When a gripper jaw opens, something on it must meet the housing and stop it at the right angle. With the jaw open, and measured from its hinge axis, the housing offers an upright steel face 65 mm inboard, reaching from 80 to 99 mm above the axis. The jaw offers a flat plate whose upper face passes 20 mm from the axis and slopes 22° down outward; it is flat for 90 mm along the slope. A slot 60 mm wide in the housing's cover lets the stop swing out as the jaw closes by 60°. The opening cylinder presses it home with about 1.2 kN. Two per gripper, 600 a year.

The stop has to rise from the sloping plate outboard of the hinge, pass over the hinge and end against a face inboard of it. A curved horn cut from 5 mm S235 does this in one flat piece, with no bending.

Its foot is 80 mm long, from 5 to 85 mm along the plate, so it stays on the flat and has a long weld. Two arcs carry it over the hinge. It is about 40 mm across its middle and narrows to 12 mm at the tip.

The tip ends in an upright edge 65 mm inboard, from 74 to 86 mm above the axis. Its upper 6 mm meets the housing's face: 1,200 N on 6 × 5 mm is 40 MPa, which mild steel takes. The thin plate passes through the 60 mm slot with room to spare.

The model, in FreeCAD:

```python
"""Jaw horn. Stands on the jaw's flat plate. Its tip meets the housing's upright face, and stops the jaw when it is open.

Drawn lying flat, with the jaw open: the origin is on the hinge axis, x runs outboard and y up.
"""

import math
import FreeCAD as App
import Part
from FreeCAD import Vector


def sin(degrees):
    return math.sin(math.radians(degrees))


def cos(degrees):
    return math.cos(math.radians(degrees))


def polar(radius, degrees, centre=(0, 0)):
    return centre[0] + radius * cos(degrees), centre[1] + radius * sin(degrees)


def walk(start, heading, legs, turns):
    """The corners of a line that turns clockwise between its legs."""
    points = [start]
    for leg, turn in zip(legs, (*turns, 0)):
        points.append(polar(leg, heading, points[-1]))
        heading -= turn
    return points


PLATE = 5
HINGE_X, JAW_TILT = 115, 22
JAW_TUBE_D = 30
BLADE_LEGS, BLADE_TURNS = (95, 102, 131), (24, 32)
BLADE = walk((0, JAW_TUBE_D / 2 + PLATE), 0, BLADE_LEGS, BLADE_TURNS)
HORN_FOOT = (5, 85)
HORN_TIP = (74, 86)
HORN_BACK, HORN_THROAT = (40, 64), (-12, 52)
DECK_W = 100

seat = polar(BLADE[0][1], 90 - JAW_TILT)
heel, toe = (Vector(*polar(along, -JAW_TILT, seat), 0) for along in HORN_FOOT)
low, high = (Vector(DECK_W / 2 - HINGE_X, z, 0) for z in HORN_TIP)
outline = Part.Wire([
    Part.LineSegment(heel, toe).toShape(),
    Part.Arc(toe, Vector(*HORN_BACK, 0), high).toShape(),
    Part.LineSegment(high, low).toShape(),
    Part.Arc(low, Vector(*HORN_THROAT, 0), heel).toShape(),
])
horn = Part.Face(outline).extrude(Vector(0, 0, PLATE))

result = horn
Part.show(result)
```
